At the tail of a small wooden soundbox, two thin bent sides meet end to end, and this part must join them and support the top and back there. Measure from the middle of the tail's outer surface, level with the top's outer face. The sides' inner surface is an arc of R248 that starts 2 mm in, the top's inner face is 2 mm down, and the back's inner face is 69.9 mm down at the sides, rising 3 degrees toward the neck. Linings begin 27.7 mm either side of the centre line, and a brace under the top begins 22 mm in. Edge bindings later replace the outermost 4 mm of the sides at top and back. The joint carries the sides' springback and knocks on the tail, in rooms at 40 to 60 % humidity; 2,000 are needed a year.

The seam needs glue area on both sides and a firm edge for the plates. I make the block of mahogany, 50 mm wide, so each side keeps 25 mm of overlap over about 64 mm of height once the bindings are in, about 1,600 mm². That leaves 2.7 mm to the linings.

It is 12 mm thick on the centre line. The outer face is routed to R248 to lie against the bent sides, which leaves 10.7 mm at its edges. The two inner corners are then bevelled by 6 mm, down to 4.7 mm at the edges, taking off wood that isn't behind the seam.

The block is sawn over length and glued in. Its ends are then levelled together with the rim: the top end square, the lower end at the back's 3 degrees. Both plates then bear flat on the block.

CAD program (OpenSCAD, mm):

```openscad
// Tail block.

$fn = 96;

OUTLINE = [[250, 12], [71, 102], [195, 15], [42, -67], [120, 14], [45, 50], [63, 54]];
TAIL_DEPTH = 72;
TAPER = 3;
PLATE_T = 2;
SIDE_T = 2;
TAIL_BLOCK = [50, 12];
BLOCK_CHAMFER = 6;

width = TAIL_BLOCK[0];
thick = TAIL_BLOCK[1];
half = width / 2;
top = SIDE_T + thick;
radius = OUTLINE[0][0] - SIDE_T;
arc_angle = asin(half / radius);  // half the angle that the glued face spans
arc_steps = 48;

// the back's outer face; its Z points into the body
module on_back() {
    translate([0, 0, -TAIL_DEPTH])
        rotate([TAPER, 0, 0])
            children();
}

// The glued face follows the tail's arc; the two corners inside the body are bevelled.
module block() {
    translate([0, 0, -PLATE_T - TAIL_DEPTH])
        linear_extrude(height = TAIL_DEPTH)
            polygon(concat(
                [for (i = [0 : arc_steps])
                    let (a = arc_angle * (2 * i / arc_steps - 1))
                    [radius * sin(a), OUTLINE[0][0] - radius * cos(a)]],
                [
                    [half, top - BLOCK_CHAMFER],
                    [half - BLOCK_CHAMFER, top],
                    [-half + BLOCK_CHAMFER, top],
                    [-half, top - BLOCK_CHAMFER]
                ]
            ));
}

module beyond_back() {
    on_back()
        translate([-width, -width, PLATE_T - TAIL_DEPTH])
            cube([2 * width, 2 * width, TAIL_DEPTH]);
}

difference() {
    block();
    beyond_back();
}
```
